- Hangs under a spraying drone; carries two pumps and the socket that a lift-out tank plugs into.
- Datum: tank outlet's axis (x = y = 0, tail toward +y) and the body's underside, z = 0.
- Body: two M4 screws at (±44, −100).
- Pumps: feet 56 x 86 mm, centred at x = ±29, z = −71, facing forward, on rubber pads (1.7 mm as squeezed) whose backs lie at y = −86; M4 on 42 x 70 mm; 0.41 kg each.
- Outlet socket: flange face at z = −188, 28 mm pilot upward, three M3 on a 23 mm radius, evenly spaced, one toward +x.
- Rear bracket: face at y = 86, M4 at x = ±20, z = −172.
- Nose bracket: meets the front at x = ±10, z = −157, M4.
- The tank's sump reaches y = −80.5; its outlet has a 48 mm collar down to z = −182, and below it a 20 mm spigot that enters the socket and ends at z = −202.
- The valve spring pushes down with 25 N. Spray and hosing. 300 a year.

The loads are small: under 1 kg of pumps and a 25 N push. What counts is holding the outlet socket in line with the tank. One strip of 2 mm 5052 does it, cut flat and bent three times, with a lip under the body, a front wall, a floor and a short rear flange. The rear bracket takes up the flange, so the floor is held at both ends.

The front wall is 114 mm wide, exactly the width of both pump feet. Below the feet, from z = −114 to −144, it narrows to 60 mm, and the floor stays that wide; the socket's 56 mm flange still fits under it.

The wall's inner face is 3.5 mm from the sump, and the floor's top 4 mm under the outlet's collar. A 28.4 mm hole takes the socket's pilot. Holes at the body and rear bracket are sized for clinch nuts, as a spanner wouldn't reach there.

The part in CadQuery (millimetres):

```python
"""Cradle. Here the tank outlet's axis stands at x = 0, y = -80, and the body's underside lies at z = 288."""

import math
import cadquery as cq

CLEAR = {3: 3.4, 4: 4.5, 5: 5.5, 6: 6.6}
CLINCH_HOLE = {3: 4.2, 4: 5.4}
SHEET = 2
BODY_Z = 288
WELL_Y = -80
RECEIVER_PILOT = (28, 104)
RECEIVER_BOLTS = [(23 * math.cos(math.radians(a)), 23 * math.sin(math.radians(a))) for a in (90, 210, 330)]
CRADLE_Y, CRADLE_Z, CRADLE_LIPS, CRADLE_W = (-166, 8), 100, (-190, 34), (114, 60)  # as wide as the pumps, then a strap under the sump
CRADLE_BOLTS = [(sx * x, y) for x, y in ((44, -180), (41, 22)) for sx in (1, -1)]
STAY_Z = 116
STAY_BOLTS = [(20, STAY_Z), (-20, STAY_Z)]
PUMP_X = 29
PUMP_Z = 217
PUMP_FOOT = (56, 86)
PUMP_BOLTS = [(x, z) for x in (-21, 21) for z in (-35, 35)]
BELLY_Z = 144
FLOOR_BOLTS = [(x, BELLY_Z - 13) for x in (10, -10)]  # they tie the nose bracket to the front wall


def bore(plane, origin, points, d, depth):
    """Cutters for holes of one size, sunk from a plane through the origin given."""
    return cq.Workplane(plane, origin=origin).pushPoints(points).circle(d / 2).extrude(depth)


PUMP_HOLES = [(sx * PUMP_X + x, PUMP_Z + z) for sx in (1, -1) for x, z in PUMP_BOLTS]
RECEIVER_HOLES = [(y, WELL_Y - x) for x, y in RECEIVER_BOLTS]  # its port faces the craft's right

(front, rear), knee = CRADLE_Y, PUMP_Z - PUMP_FOOT[1] / 2
flange = rear - SHEET  # the rear flange's outer face

# the corners of the bends, as (y, z)
inner = [(front, BODY_Z - SHEET), (front + SHEET, CRADLE_Z + SHEET), (flange - SHEET, CRADLE_Z + SHEET)]
outer = [(front + SHEET, BODY_Z), (front, CRADLE_Z), (flange, CRADLE_Z)]

cradle = (
    cq.Workplane("YZ")
    .polyline([
        (CRADLE_LIPS[0], BODY_Z),
        outer[0],
        inner[1],
        inner[2],
        (flange - SHEET, STAY_Z + 9),
        (flange, STAY_Z + 9),
        outer[2],
        outer[1],
        inner[0],
        (CRADLE_LIPS[0], BODY_Z - SHEET),
    ])
    .close()
    .extrude(CRADLE_W[0] / 2, both=True)
)
for radius, corners in ((SHEET, inner), (2 * SHEET, outer)):
    for y, z in corners:
        cradle = cradle.edges("|X").edges(cq.selectors.NearestToPointSelector((0, y, z))).fillet(radius)

# What is cut from both sides: the sheet narrows between two heights and stays narrow below.
waste = (
    cq.Workplane("XZ", origin=(0, front, 0))
    .polyline([(CRADLE_W[0] / 2, knee), (CRADLE_W[1] / 2, BELLY_Z), (CRADLE_W[1] / 2, 0), (CRADLE_W[0] / 2, 0)])
    .close()
    .extrude(front - rear)
)
cradle = cradle.cut(waste).cut(waste.mirror("YZ"))

cradle = (
    cradle
    .cut(bore("XY", (0, 0, BODY_Z), CRADLE_BOLTS[:2], CLINCH_HOLE[4], -SHEET))
    .cut(bore("XY", (0, 0, CRADLE_Z + SHEET), [(0, WELL_Y)], RECEIVER_PILOT[0] + 0.4, -SHEET))
    .cut(bore("XY", (0, 0, CRADLE_Z + SHEET), RECEIVER_HOLES, CLEAR[3], -SHEET))
    .cut(bore("XZ", (0, front + SHEET, 0), PUMP_HOLES + FLOOR_BOLTS, CLEAR[4], SHEET))
    .cut(bore("XZ", (0, flange, 0), STAY_BOLTS, CLINCH_HOLE[4], SHEET))
)

result = cradle
```
